- Front skin and handhold of a small insulated door. Five of them, one above the other, close the levels of a −80 °C chamber, so that opening one leaves the others shut.
- Datum: the door frame's front face and the middle of a level. Left and right are as seen from inside the chamber. The opening is 1,019 mm wide, levels are 260 mm apart, and the door may reach 20 mm into the frame.
- Hinge: 240 mm long, its pin 508 mm left of the middle. Its 1.2 mm leaf is welded to the door's front.
- Behind: a foam core and a 0.5 mm stainless inner pan, 1,008 × 252 mm and 18.4 mm deep, sealed in place.
- At the free edge, 504 mm right of the middle, a magnet block 90 mm long and 22 mm wide is screwed on from the left. Its two screws are 60 mm apart, 14 mm in front of the frame. Its magnet holds to a 1 mm steel keeper strip on the frame.
- The closed outer door's panel is 30 mm in front of the frame.
- Opened by gloved hand against magnet and frost, about 30 N.
- Melt water, 70% ethanol.
- 15,000 a year.

One folded sheet can be both the door's front and its handle.

- **Material and process:** 0.8 mm stainless 304, laser cut, brushed round along its edges and folded. It stands water and ethanol, and the bonded core stiffens it.
- **Size:** 1,010 × 254 mm. That leaves 6 mm between neighbouring doors, and 3.5 and 5.5 mm at the sides, so each swings without moving the next.
- **Flanges:** top, bottom and hinged edge turn 20 mm inward, the full depth allowed. They hold the core, and the inner pan is sealed inside them. Folding leaves a 2.4 mm square relief at each of the four corners, open to the core, where melt water would reach the foam. The sealant that beds the pan fills all four, flush with the sheet, as the pan goes in.
- **Pull:** the free edge turns outward instead, by 25 mm. It gives gloved fingers a hold along the door's height and stays 5 mm clear of the outer door's panel. The inner pan's own flange closes the core at this edge.
- **Pull's outline:** full height over the middle 110 mm, which backs the 90 mm magnet block, then tapering toward both ends.
- **Holes:** two of 4 mm, 60 mm apart, for the block's screws.
- **Pull's edge:** rounded by 0.3 mm on both sides, along the tip and both tapers. Left square, 0.8 mm sheet can cut a glove or a hand. The brush that rounds the flat blank also takes the 6 mm ends beside the bend, which the model leaves square.

The model, in CadQuery:

```python
"""Inner door, lying on its front: x runs to the right, y up the door, and z from the frame's front face into the chamber."""

import cadquery as cq

SIDES = (1, -1)

INNER_H = 254
INNER_T = 20
INNER_SKIN = 0.8
INNER_X0 = -506
INNER_X1 = 504
PULL_H, PULL_TIP = 25, 110
PULL_ROUND = 0.3
CATCH_W = 22
CATCH_SCREWS = (-30, 30)
KEEPER_T = 1

t, long = INNER_SKIN, INNER_X1 - INNER_X0
w = INNER_H / 2

# sheet with one end bent up and the other bent down into the pull
door = (
    cq.Workplane("XZ")
    .moveTo(INNER_X0, INNER_T)
    .lineTo(INNER_X0, 2 * t)
    .tangentArcPoint((2 * t, -2 * t))
    .lineTo(INNER_X1 - 2 * t, 0)
    .tangentArcPoint((t, -t))
    .lineTo(INNER_X1 - t, -PULL_H)
    .lineTo(INNER_X1, -PULL_H)
    .lineTo(INNER_X1, -t)
    .tangentArcPoint((-2 * t, 2 * t))
    .lineTo(INNER_X0 + 2 * t, t)
    .tangentArcPoint((-t, t))
    .lineTo(INNER_X0 + t, INNER_T)
    .close()
    .extrude(w - 3 * t, both=True)
)

# channel with the two long sides; sealant fills the reliefs at its corners when the pan goes in
channel = (
    cq.Workplane("YZ", origin=((INNER_X0 + INNER_X1) / 2, 0, 0))
    .moveTo(-w, INNER_T)
    .lineTo(-w, 2 * t)
    .tangentArcPoint((2 * t, -2 * t))
    .lineTo(w - 2 * t, 0)
    .tangentArcPoint((2 * t, 2 * t))
    .lineTo(w, INNER_T)
    .lineTo(w - t, INNER_T)
    .lineTo(w - t, 2 * t)
    .tangentArcPoint((-t, -t))
    .lineTo(-w + 2 * t, t)
    .tangentArcPoint((-t, t))
    .lineTo(-w + t, INNER_T)
    .close()
    .extrude(long / 2 - 3 * t, both=True)
)
door = door.union(channel)

pull = cq.Workplane("YZ", origin=(INNER_X1 - 2 * t, 0, 0))
for s in SIDES:  # the pull tapers to both ends
    door = door.cut(
        pull.polyline([(s * w, -6), (s * PULL_TIP / 2, -PULL_H), (s * w, -PULL_H)])
        .close()
        .extrude(3 * t)
    )

# hands grip the pull's edge, so it is rounded on both sides
rim = cq.selectors.BoxSelector((INNER_X1 - 2 * t, -w, -PULL_H - 1), (INNER_X1 + 1, w, -6))
door = door.edges(rim).edges("#X").fillet(PULL_ROUND)

# screw holes for the catch
door = door.cut(
    pull.pushPoints([(y, -(KEEPER_T + CATCH_W / 2 + 2)) for y in CATCH_SCREWS])
    .circle(4 / 2)
    .extrude(3 * t)
)

result = door
```
